This lid closes a pool robot's dry pod and houses its two pump motors, under 0.5 bar of water. Datum: pod axis at the joint, z up.

- Pod: mouth 119.4 mm across; above it a gland, 123.5 mm bore and 5.2 deep, for a 118 x 3 O-ring. Flange 142 mm. Eight screws at radius 72.5, from 22.5°; a 3 mm dowel at x 67.
- Motors: 35.8 mm across, 54 long from the face, back to back along y at z 28, faces at y ±57, open to the pod for wiring. Each face has a 41.6 mm disc, 1.5 thick, with two keyways, 2.5 wide and 1.5 deep, above and below; it must seat and not turn (0.1 N m).
- Caps close the ends 5 mm beyond the faces, sealing in a 42 mm bore, with four screws at radius 28 on the diagonals.
- Hull: 5.6 mm spigots at radius 83.5, at 42, 138, 222 and 318°, through 3 mm thickness.

Headroom 53.5 mm. 50,000 a year.

Lid and motor housing are one ABS moulding, since a joint between them would be one more seal.

The motors lie in an arched tunnel, 24.5 mm in outer radius with a 3 mm wall. An arch carries outside pressure as compression: 0.05 x 24.5 / 3 = 0.4 MPa. The straight sides below the arch and the flat deck beside it bend instead; ribs stand under the deck.

Each end has a neck with the 42 mm bore. Four ribs in it let the motor pass with 0.2 mm to spare and carry the disc; two keys enter its keyways. Four bosses outside take the cap's screws. A slide at each end of the mould forms all this.

Below the joint a rim, 119 mm across and 8 mm deep, pilots in the pod's mouth and carries the O-ring. The gland leaves the ring 2.25 mm, a radial squeeze of 25 %, so it doesn't push the lid up against its screws. Ears reach out to the screws and spigots.

The model, in CadQuery:

```python
"""Pod lid. Here z is the height above the robot's belly: the joint, the brief's datum, lies at z = DECK_Z."""

import math
import cadquery as cq

DRAFT, PIN_DRAFT = 1, 0.55
PILOT_D, CLEAR_D, BOSS_D = 2.3, 3.3, 7  # for 2.9 mm thread-forming screws
TOP_Z = 160  # a height above the whole lid, for construction only
DECK_Z = 104
MOUNT_R, SPIGOT_D = 83.5, 5.6
MOUNT_ANGLES = (42, 138, 222, 318)  # uneven, so that the lid fits the hull only with the motors along y
POD_WALL = 3
POD_FLANGE_R = 71
LID_T = 3
LID_RIM = 8
LID_RIM_R = 59.5
POD_RING_CORD = 3
GLAND_DEPTH = 5.2
GLAND_H = 4
GLAND_R = LID_RIM_R + 0.75 * POD_RING_CORD  # the ring is squeezed radially, so it puts no load on the lid's screws
DOWEL_R, DOWEL_D = 67, 3  # clocks the lid
POD_SCREW_R = 72.5
POD_SCREWS = 8
PUMP_Y, PUMP_Z = 57, 132
MOTOR_D = 35.8
TUNNEL_R, NECK_Y, NECK_D, NECK_BORE = 24.5, 49, 47, 42
END_WALL_Z = PUMP_Z + TUNNEL_R + 0.4
BRACKET_T = 1.5
CAP_Z = 5
CAP_SCREW_R = 28
QUARTERS = (0, 90, 180, 270)
DIAGONALS = (45, 135, 225, 315)


def lean(height, angle=DRAFT):
    return height * math.tan(math.radians(angle))


def polar(r, angle):
    return r * math.cos(math.radians(angle)), r * math.sin(math.radians(angle))


def level(z):
    return cq.Workplane("XY", origin=(0, 0, z))


def block(u0, u1, width, z):
    """A rectangle from u0 to u1 along x, centred on the x axis."""
    return level(z).moveTo((u0 + u1) / 2, 0).rect(u1 - u0, width)


def tab(r0, r1, width, z):
    """A radial ear with a round end about r1."""
    return (
        level(z)
        .moveTo(r0, -width / 2)
        .lineTo(r1, -width / 2)
        .threePointArc((r1 + width / 2, 0), (r1, width / 2))
        .lineTo(r0, width / 2)
        .close()
    )


def around(body, angles):
    return cq.Compound.makeCompound([body.val().rotate((0, 0, 0), (0, 0, 1), a) for a in angles])


def ring_of(r, angles):
    return [polar(r, a) for a in angles]


def turned(points):
    """A half section (r, z) revolved about z."""
    return cq.Workplane("XZ").polyline(points).close().revolve(360, (0, 0, 0), (0, 1, 0))


MOUNTS = ring_of(MOUNT_R, MOUNT_ANGLES)
POD_SCREW_ANGLES = [(k + 0.5) * 360 / POD_SCREWS for k in range(POD_SCREWS)]
MOUTH_R = LID_RIM_R + 0.2
CAP_SCREWS = ring_of(CAP_SCREW_R, DIAGONALS)
PUMPS = [cq.Location((0, end * PUMP_Y, PUMP_Z), (-end * 90, 0, 0)) for end in (1, -1)]  # each pump's own z runs outward from its motor's face


def tunnel(depth, foot):
    """The arched housing of the two motors, or the room in it."""
    r = TUNNEL_R - depth
    foot_r = r + lean(PUMP_Z - foot)
    end = NECK_Y - 1 - depth / 2
    arch = (
        cq.Workplane("XZ", origin=(0, NECK_Y, 0))
        .moveTo(foot_r, foot)
        .lineTo(r, PUMP_Z)
        .threePointArc((0, PUMP_Z + r), (-r, PUMP_Z))
        .lineTo(-foot_r, foot)
        .close()
        .extrude(2 * NECK_Y)
    )
    return arch.intersect(level(foot).rect(80, 2 * end).extrude(TOP_Z - foot, taper=0.7))


def neck():
    """Seat of one pump, along the pump's axis: a collar, and bosses for the cap."""
    root = NECK_Y - PUMP_Y
    boss = tab(NECK_D / 2 - 2, CAP_SCREW_R, BOSS_D, root).extrude(CAP_Z - root, taper=0.7)
    seat = level(root).circle((NECK_D + 0.3) / 2).extrude(CAP_Z - root, taper=0.7).union(around(boss, DIAGONALS))
    pilots = level(CAP_Z).pushPoints(CAP_SCREWS).circle(PILOT_D / 2).extrude(root - CAP_Z + 0.5, taper=PIN_DRAFT)
    return seat.cut(pilots)


def neck_bore():
    root, r = NECK_Y - PUMP_Y - 5, NECK_BORE / 2
    bore = turned([(0, root), (r - 0.15, root), (r, BRACKET_T), (r, CAP_Z - 0.8), (r + 0.5, CAP_Z + 0.2), (0, CAP_Z + 0.2)])
    bore = bore.cut(around(block(MOTOR_D / 2 + 0.2, r + 1, 2.8, root).extrude(-root, taper=0.7), QUARTERS))
    return bore.cut(around(block(r - 1.4, r + 1, 2.2, 0).extrude(BRACKET_T - 0.2), (90, 270)))  # keys


def make_pod_lid():
    top, rim, shoulder = DECK_Z + LID_T, DECK_Z - LID_RIM, DECK_Z - GLAND_DEPTH + GLAND_H
    # The deep rim pilots in the pod's mouth and carries the O-ring.
    lid = turned([(0, DECK_Z), (LID_RIM_R - POD_WALL, DECK_Z), (LID_RIM_R - POD_WALL + 0.1, rim), (LID_RIM_R - 0.6, rim), (LID_RIM_R - 0.04, rim + 1),
                  (LID_RIM_R + 0.02, shoulder), (GLAND_R - 0.2, shoulder), (GLAND_R - 0.1, DECK_Z), (POD_FLANGE_R, DECK_Z), (POD_FLANGE_R, top),
                  (40, top + 0.6), (0, top + 0.6)])
    lid = lid.cut(level(DECK_Z).moveTo(DOWEL_R, 0).circle((DOWEL_D + 0.2) / 2).extrude(LID_T + 1))
    lid = lid.union(around(tab(POD_FLANGE_R - 3, POD_SCREW_R, BOSS_D + 1, DECK_Z).extrude(LID_T), POD_SCREW_ANGLES))
    lid = lid.union(around(tab(POD_FLANGE_R - 3, MOUNT_R, 10, DECK_Z).extrude(LID_T), MOUNT_ANGLES))
    lid = lid.cut(level(DECK_Z).pushPoints(ring_of(POD_SCREW_R, POD_SCREW_ANGLES)).circle(CLEAR_D / 2).extrude(LID_T))
    lid = lid.cut(level(DECK_Z).pushPoints(MOUNTS).circle((SPIGOT_D + 0.2) / 2).extrude(LID_T))

    for y in (-26, 0, 26):  # ribs against the water's pressure
        reach = math.sqrt((MOUTH_R - 2) ** 2 - y ** 2)
        length, middle = reach - (TUNNEL_R - 2), (reach + TUNNEL_R - 2) / 2
        for side in (-1, 1):
            rib = (
                cq.Workplane("XY", origin=(side * middle, y, DECK_Z))
                .rect(length, 1.8)
                .workplane(offset=-2.9)
                .rect(length - 2 * lean(2.9), 1.8 - 2 * lean(2.9))
                .loft(ruled=True)
            )
            lid = lid.union(rib)

    lid = lid.union(tunnel(0, DECK_Z + 1))
    lid = lid.union(level(END_WALL_Z - 1.5).circle(3 + lean(1.5, 5)).extrude(1.5, taper=5))  # pad for the gate

    end_wall = (
        cq.Workplane("XZ")
        .polyline([(-26.2, DECK_Z + 1), (26.2, DECK_Z + 1), (25.2, END_WALL_Z), (-25.2, END_WALL_Z)])
        .close()
        .extrude(-NECK_Y)
        .edges("|Y")
        .edges(">Z")
        .fillet(6)
    )
    end_wall = end_wall.intersect(
        cq.Workplane("YZ", origin=(-30, 0, 0))
        .polyline([(NECK_Y - 3.2, DECK_Z), (NECK_Y + 1, DECK_Z), (NECK_Y + 1, TOP_Z), (NECK_Y - 2.5, TOP_Z)])
        .close()
        .extrude(60)
    )
    lid = lid.union(end_wall).union(end_wall.rotate((0, 0, 0), (0, 0, 1), 180))

    seat, bore = neck().val(), neck_bore().val()
    for pump in PUMPS:
        lid = lid.union(cq.Workplane(obj=seat.moved(pump)))
    for pump in PUMPS:
        lid = lid.cut(cq.Workplane(obj=bore.moved(pump)))
    return lid.cut(tunnel(POD_WALL, DECK_Z - 4))


result = make_pod_lid()
```
